We need the hollow shaft that takes a belt pulley's torque to a strain wave gear in a robot's wrist joint: about 0.8 N m at most, 3,400 rpm, greased at the gear end.

Datum: the wave generator's rear face, z forwards.

- Generator: z 0 to 11.5, bore 16 with flats 14.5 apart; no play allowed.
- Ball bearings 17 × 26 × 5: at −5 to 0, and at −21.8 to −16.8, where a spring pushes forwards.
- Seal lips: 20 mm at −12.5, 14 mm at 16.5. A wall stands at 18.5.
- Brake disc: bore 16, flats 14.5, at about −34.
- Pulley: bore 16 from −38 to a shoulder at −46.5, set screws at −41.

The belt pulls 100 N sideways at −48.5. A 10 mm tube, which turns only with the joint's slow output, runs through the middle. We make 400 robots a year.

Strength is not the problem here. The belt bends the flatted end with 100 × 25.5 = 2,550 N mm, about 9 MPa. Wear and fit decide, because two seal lips run on the shaft. So it is 42CrMo4, turned, hardened, and ground on seats and seal tracks.

The bore is 11 mm, which leaves 0.5 mm round the tube. The shaft is 64 mm long, from the pulley's shoulder to 1 mm short of the wall. Between the bearings it has a 20 mm collar, which is both their shoulder and the first seal's track. The journals are 17.006 mm, a light press.

The generator's seat is 16.025 mm, a press fit, since flats alone would rattle. Flats 14.36 mm apart and a circlip groove only back it up. The groove leaves a 1.2 mm wall, but lies beyond the torque's path. The rear end is 15.99 mm with the same flats, so brake disc and pulley slide on. The tip is 14 mm for the second seal.

CAD program (CadQuery, mm):

```python
"""J5 input shaft. Here z = 0 is the casting's mounting face; the brief's datum, the wave generator's rear face, lies at z = 21.5."""

import cadquery as cq

CLOSE_FIT, MILLED_FIT = 0.01, 0.14  # play taken off the end under the brake disc and the pulley; off the flats
JOURNAL_FIT = 0.006
CAM_PRESS = 0.025

_, journal, _, width = 6803, 17, 26, 5  # bearing: number, bore, outside, width
bore, drive, flats, nose, groove, clip_width = 11, 16, 14.5, 14, 13.4, 1  # bore, driving diameter, across its flats, nose, circlip groove, circlip thickness
seal_width = 3
track = journal + 3  # the shaft under its seal, and the shoulders on both sides of the front bearing
widths = (3, 17.5, 7.5)  # flexspline's brim, bearing's outer ring, circular spline

FLANGE = 7
BRAKE = 15
CAM_HUB = 6
SPRING_ROOM = 0.7  # behind the rear bearing, which floats

ring_top = FLANGE + widths[0] + widths[1]
spline_top = ring_top + 1 + widths[2]
cam_seat = ring_top - CAM_HUB
cam_top = spline_top - 3


def stepped(start, *steps):
    """Points (r, z) along a row of steps (diameter, z at which it ends)."""
    ends = [start, *(z for _, z in steps)]
    return [(d / 2, z) for k, (d, _) in enumerate(steps) for z in ends[k:k + 2]]


def chamfered(profile, size):
    """An anticlockwise profile with its square outside corners broken."""
    out = []
    for a, b, c in zip(profile[-1:] + profile, profile, profile[1:] + profile[:1]):
        corner = cq.Vector(*b)
        u, v = cq.Vector(*a) - corner, cq.Vector(*c) - corner
        cut = min(size, 0.4 * u.Length, 0.4 * v.Length)
        square = abs(u.dot(v)) < 1e-6 and u.cross(v).z < 0
        out += [(corner + w.normalized() * cut).toTuple()[:2] for w in (u, v)] if square else [b]
    return out


# The belted joint has no rear flange: its brake lies in a recess of the housing.
brake_seat = -1
rear_bearing_z = brake_seat + SPRING_ROOM

# Where the flats lie: for the brake and the set screws behind it, and for the wave generator.
shaft_flats = (end, rear), (front, clip) = (brake_seat - BRAKE - 9, brake_seat - 0.5), (cam_seat - 0.5, cam_top)

# The wave generator is pressed on against the front bearing, and has no play; flats and circlip only back the press fit up.
tip = spline_top + seal_width
outside = stepped(end, (drive - CLOSE_FIT, rear), (journal + JOURNAL_FIT, rear_bearing_z + width), (track, cam_seat - width),
                  (journal + JOURNAL_FIT, front), (drive + CAM_PRESS, clip), (groove, clip + clip_width + 0.1), (nose, tip))
inside = stepped(end, (bore, tip))

across = flats - MILLED_FIT
shaft = cq.Workplane("XZ").polyline(chamfered(outside + inside[::-1], 0.3)).close().revolve(360, (0, 0), (0, 1))
for z0, z1 in shaft_flats:
    shaft = shaft.cut(
        cq.Workplane("XY", origin=(0, 0, (z0 + z1) / 2))
        .pushPoints([(side * (across / 2 + 1), 0) for side in (1, -1)])
        .box(2, across, z1 - z0)
    )

result = shaft
```
